This piece closes the gear room of a steering servo and fixes the servo to the car. Datum: seam with the body z0, case centre x0 y0, output toward +x.

- Body outline 40.4 x 20. Its lips, 38.3 x 17.9 outside and 0.9 high, stand up into this piece between the screws and centre it. Four 2 mm thread-forming screws at 35.6 x 15.2 come up to z8.
- Car: cut-out 41 x 20.5, tray face at z4.3, grommets for 4.5 mm holes on 49.5 x 10.
- Output at x10.6: bearing outer ring 10 x 3, z11.55 to 14.55, up to 70 N. The steering arm sits from z15.9 and pulls 32 N sideways at z20.3.
- The output wheel, 16.6 dia, tops out at z7.5. Its lug, 30 degrees wide, radius 6.8, z7.5 to 11, must be stopped 100 degrees either side of +x at 0.64 N m.
- Two 1.5 mm pins end at x-0.45 z11.8 and x-9.9 z12.8. Gears on them reach z11.25; the first, 15.1 dia from z7.8 up, has a 4 mm recess, 1.6 deep, round its pin.
- A label, 11.2 x 17.8, goes on top.

Outdoor use; 50,000 a year.

The arm's pull enters at the bearing and leaves at the grommets, so bearing seat and mounting tabs belong in one piece. I mould it in PA6 with 30% glass, parted at the tabs' underside.

The tabs are 2 mm thick and 56 x 18 mm overall. A 32 N pull, 16 mm above them, puts 26 N on each hole and about 20 MPa at the root. A rib stiffens each tab between its holes.

The bearing is pressed into a 9.98 mm bore with six crush ribs, which grip even if the bore comes out larger. The shoulder touches only the outer ring.

Bosses reach down from the 1.2 mm roof to blind sockets for the pins; one enters the gear's recess. Two blocks, tied to the side walls, stop the lug.

The screws form their threads in 1.7 mm pilots. Those at the sloping end are 10 mm deep instead of 11.9, which keeps them under the roof. The flat top beside the output boss takes the label.

CAD program (build123d, mm):

```python
"""Gear cover."""

import math
from collections import namedtuple
from build123d import *

CASE_L, CASE_W, CORNER_R = 40.4, 20, 1.2
COVER_H = 13.8
WALL, PLATE, DRAFT = 1, 1.2, 0.6  # side walls; roof, and the body's floor; degrees
ROOM_L, ROOM_W, INNER_R = CASE_L - 2 * WALL, CASE_W - 2 * WALL, 0.4
LEAD_IN = 0.3  # chamfers for assembly
CRUSH, CRUSH_R = 0.1, 0.5  # interference across the crush ribs of a moulded seat, and their radius
SEAM_BREAK = 0.2  # chamfer that marks each seam
FLAT_FRONT, FLAT_R, NOSE_SLOPE = -13, 4.5, 24
BACK_BEVEL, EDGE_R = 1.8, 0.4
BOSS_FOOT_D, BOSS_TOP_D, BOSS_H, BOSS_R, BOSS_HOLE_D = 14.6, 10.8, 1.5, 0.8, 6.4
GROOVE_W, GROOVE_DEPTH, PAD_D = 0.8, 0.4, 3.2
TAB_SPAN, TAB_W, TAB_Z, TAB_T, TAB_R, TAB_EDGE_R = 56, 18, 4.3, 2, 0.8, 0.25
MOUNT_PITCH, MOUNT_D = (49.5, 10), 4.5  # standard servo mounting, for rubber grommets
RIB_T, RIB_L, RIB_H, TAB_ROOT_R = 1.1, 4.6, 1.5, 0.5
Teeth = namedtuple("Teeth", "module count shift thinning addendum dedendum root", defaults=[0.25])
PINION_3, WHEEL_3 = Teeth(0.45, 10, 0.2, 0.01, 1, 1.2), Teeth(0.45, 32, -0.2, 0.05, 1, 1.2, 0.38)
PINION_4, WHEEL_4 = Teeth(0.65, 10, 0.2, 0.02, 1, 1.2), Teeth(0.65, 24, -0.2, 0.05, 1, 1.15, 0.43)
OUTPUT_X = 10.6
CENTRE_X = OUTPUT_X - WHEEL_4.module * (PINION_4.count + WHEEL_4.count) / 2
END_X = CENTRE_X - WHEEL_3.module * (PINION_3.count + WHEEL_3.count) / 2
FLOOR_Z = -1
WHEEL_3_Z = (7.8, 11.25)
WHEEL_4_Z = (2, 7.5)
END_PLAY = 0.2
DISH_DEPTH = 1.6
CENTRE_PIN_L = 14
END_PIN_L = 10
END_PIN_Z = 2.8
PIN_BOSS_D = 3.4
SOCKET_D = 1.53
BEARING_D = 10
BEARING_W = 3
OUTER_RING_BORE = 8.8
UPPER_BEARING_Z = 11.55
SEAT_D = 12.4
SEAT_BORE = BEARING_D - 0.02  # the outer rings are pressed in; the crush ribs grip where the bore comes larger
TRAVEL, OVERRUN = 95, 5  # degrees each way, and from there on to the stops
LUG_ANGLE = 30
STOP_T, STOP_R, STOP_Z = 2.2, 8, 8.6  # the stops bear the stall torque
MOTOR_Z = FLOOR_Z - PLATE
SCREW_PITCH = (35.6, 15.2)
PILOT_D = 1.7
PILOT_DEPTH = (10, 11.9)
COVER_POST_D = 3.8
ROOF_Z = COVER_H - PLATE
PINS = [(CENTRE_X, WHEEL_3_Z[1] - DISH_DEPTH + END_PLAY, MOTOR_Z + CENTRE_PIN_L), (END_X, WHEEL_3_Z[1] + END_PLAY, END_PIN_Z + END_PIN_L)]
UP = (Align.CENTER, Align.CENTER, Align.MIN)


def tan(degrees):
    return math.tan(math.radians(degrees))


def post(d, root, tip, draft=DRAFT):
    """A round boss or core pin, d across at height root, drafted toward height tip."""
    length = abs(tip - root)
    plane = Plane((0, 0, root), x_dir=(1, 0, 0), z_dir=(0, 0, tip - root))
    if not draft:
        return Solid.make_cylinder(d / 2, length, plane)
    return Solid.make_cone(d / 2, d / 2 - length * tan(draft), length, plane)


def rim(part, z, d):
    """The circular edge of part at height z whose diameter is nearest to d."""
    circles = [e for e in part.edges().filter_by(GeomType.CIRCLE) if e.is_closed and abs(e.center().Z - z) < 0.01]
    return min(circles, key=lambda e: abs(2 * e.radius - d))


def turned(*points):
    """The half section through (radius, height) points, to revolve about Z."""
    return Face(Wire.make_polygon([(r, 0, z) for r, z in points]))


def crush_ribs(z0, z1):
    """Six ribs along the seat of a bearing's outer ring."""
    with BuildPart() as ribs:
        with BuildSketch(Plane.XY.offset(z0)):
            with PolarLocations((BEARING_D - CRUSH) / 2 + CRUSH_R, 6, start_angle=30):
                Circle(CRUSH_R)
        extrude(amount=z1 - z0)
    return ribs.part


def roof_form(top):
    """All that lies under the cover's flat at height top and under the slopes that fall away from it."""
    depth = top + 1
    grow = depth / tan(NOSE_SLOPE)
    with BuildPart() as form:
        with BuildSketch(Plane.XY.offset(-1)) as foot:
            with Locations((FLAT_FRONT - grow, 0)):
                Rectangle(CASE_L + 2 * grow, CASE_W + 2 * grow, align=(Align.MIN, Align.CENTER))
            fillet(foot.vertices().group_by(Axis.X)[0], FLAT_R + grow)
        extrude(amount=depth, taper=90 - NOSE_SLOPE)
        inset = (COVER_H - top) * tan(22.5)
        split(bisect_by=Plane((CASE_L / 2 - BACK_BEVEL - inset, 0, top), z_dir=(1, 0, 1)), keep=Keep.BOTTOM)
    return form.part


def room_form(depth, post_d, roof=None):
    """The inside of a shell, less its four corner posts: open on z = 0 and closed at depth, or by a roof."""
    with BuildPart() as room:
        with BuildSketch():
            RectangleRounded(ROOM_L, ROOM_W, CORNER_R / 2)
        extrude(amount=depth, taper=DRAFT)
        if roof:
            add(roof, mode=Mode.INTERSECT)
        walls = [f for f in room.faces() if abs(f.normal_at().Z) < 0.1]
        fillet([e for f in walls for e in f.edges() if e.bounding_box().min.Z > depth / 2], INNER_R)
        root = post_d + 2 * depth * tan(DRAFT)
        with BuildSketch(Plane.XY.offset(depth)):
            with GridLocations(SCREW_PITCH[0] + root, SCREW_PITCH[1] + root, 2, 2):
                RectangleRounded(2 * root, 2 * root, root / 2)
        extrude(amount=-depth, taper=DRAFT, mode=Mode.SUBTRACT)
    return room.part


with BuildPart() as cover:
    # Shell, widest at the tabs' underside, where the mould parts
    with BuildSketch(Plane.XY.offset(TAB_Z)) as widest:
        RectangleRounded(CASE_L, CASE_W, CORNER_R)
    extrude(amount=COVER_H, taper=DRAFT)
    extrude(widest.sketch, -TAB_Z, taper=DRAFT)
    add(roof_form(COVER_H), mode=Mode.INTERSECT)
    walls = [f for f in cover.faces() if abs(f.normal_at().Z) < 0.1]
    fillet([e for f in walls for e in f.edges() if e.bounding_box().min.Z > TAB_Z + TAB_T], EDGE_R)
    chamfer(cover.edges().group_by(Axis.Z)[0], SEAM_BREAK)

    # Mounting tabs, each with a rib between its holes
    with BuildPart() as tabs:
        with BuildSketch(Plane.XY.offset(TAB_Z)):
            RectangleRounded(TAB_SPAN, TAB_W, TAB_R)
        extrude(amount=TAB_T, taper=1)
        fillet(tabs.edges().group_by(Axis.Z)[-1], TAB_EDGE_R)
    with BuildSketch(Plane.XZ):
        with Locations((0, TAB_Z + TAB_T)):
            half = CASE_L / 2 - (TAB_T + TAB_ROOT_R) * tan(DRAFT)
            Rectangle(2 * (half + TAB_ROOT_R), TAB_ROOT_R, align=(Align.CENTER, Align.MIN))
            with Locations((0, TAB_ROOT_R)), GridLocations(2 * (half + TAB_ROOT_R), 0, 2, 1):
                Circle(TAB_ROOT_R, mode=Mode.SUBTRACT)
    extrude(amount=TAB_W / 2 - EDGE_R, both=True)
    with BuildSketch(Plane.XZ):
        with Locations((0, TAB_Z + TAB_T)):
            Trapezoid(CASE_L + 2 * RIB_L, RIB_H, math.degrees(math.atan2(RIB_H, RIB_L + LEAD_IN)), align=(Align.CENTER, Align.MIN))
    extrude(amount=RIB_T / 2, both=True)
    with GridLocations(*MOUNT_PITCH, 2, 2):
        add(post(MOUNT_D, TAB_Z + TAB_T, TAB_Z, 1), mode=Mode.SUBTRACT)

    # Output boss, and the groove that runs round the centre pin's pad
    with Locations((OUTPUT_X, 0, COVER_H)):
        Cone(BOSS_FOOT_D / 2, BOSS_TOP_D / 2, BOSS_H, align=UP)
    fillet(rim(cover.part, COVER_H + BOSS_H, BOSS_TOP_D), BOSS_R)
    with BuildSketch(Plane.XY.offset(COVER_H - GROOVE_DEPTH)):
        with Locations((CENTRE_X, 0)):
            Circle(PAD_D / 2 + GROOVE_W)
            Rectangle(CASE_W, CASE_W, align=(Align.MAX, Align.CENTER), mode=Mode.SUBTRACT)
        with Locations((CENTRE_X - GROOVE_W / 4, 0)):
            Rectangle(GROOVE_W, CASE_W)
        with Locations((CENTRE_X, 0)):
            Circle(PAD_D / 2, mode=Mode.SUBTRACT)
    extrude(amount=GROOVE_DEPTH, mode=Mode.SUBTRACT)

    # Gear room
    add(room_form(COVER_H, COVER_POST_D, roof_form(ROOF_Z)), mode=Mode.SUBTRACT)

    # Bearing housing, pin bosses and the two travel stops
    with Locations((OUTPUT_X, 0)):
        add(post(SEAT_D, COVER_H - GROOVE_DEPTH, UPPER_BEARING_Z))
    for x, mouth, _ in PINS:
        with Locations((x, 0)):
            add(post(PIN_BOSS_D, ROOF_Z, mouth))
    with BuildSketch(Plane.XY.offset(ROOF_Z)):
        with Locations((OUTPUT_X, 0)):
            for side, edge in ((1, Align.MIN), (-1, Align.MAX)):
                for length, thickness in ((STOP_R, STOP_T), (CASE_W, PLATE)):  # the block, and its tie to the wall
                    Rectangle(length, thickness, rotation=side * (TRAVEL + OVERRUN + LUG_ANGLE / 2), align=(Align.MIN, edge))
        Rectangle(ROOM_L, ROOM_W + WALL / 2, mode=Mode.INTERSECT)
    extrude(amount=STOP_Z - ROOF_Z, taper=DRAFT)

    # Bearing seat: its shoulder touches the outer ring only
    seat, seat_top = SEAT_BORE / 2, UPPER_BEARING_Z + BEARING_W
    with BuildPart(mode=Mode.PRIVATE) as bore:
        revolve(turned((0, WHEEL_4_Z[1]), (seat + LEAD_IN + 0.1, WHEEL_4_Z[1]), (seat + LEAD_IN, UPPER_BEARING_Z), (seat, UPPER_BEARING_Z + LEAD_IN),
                       (seat, seat_top), (OUTER_RING_BORE / 2, seat_top), (BOSS_HOLE_D / 2, seat_top + 0.15), (BOSS_HOLE_D / 2, COVER_H + BOSS_H),
                       (0, COVER_H + BOSS_H)), Axis.Z)
    with Locations((OUTPUT_X, 0)):
        add(bore.part, mode=Mode.SUBTRACT)
        add(crush_ribs(UPPER_BEARING_Z + LEAD_IN, seat_top))

    # Pin sockets and pilot holes for the case screws
    for x, mouth, pin_top in PINS:
        with Locations(Location((x, 0, mouth), (180, 0, 0))):
            CounterSinkHole(SOCKET_D / 2, SOCKET_D / 2 + LEAD_IN, pin_top + END_PLAY - mouth, 90)
    for end, depth in zip((-1, 1), PILOT_DEPTH):
        with Locations((end * SCREW_PITCH[0] / 2, 0)), GridLocations(0, SCREW_PITCH[1], 1, 2):
            add(post(PILOT_D, 0, depth, 0.5), mode=Mode.SUBTRACT)
            Cone(PILOT_D / 2 + LEAD_IN, PILOT_D / 2 - LEAD_IN, 4 * LEAD_IN, align=UP, mode=Mode.SUBTRACT)

result = cover.part
```
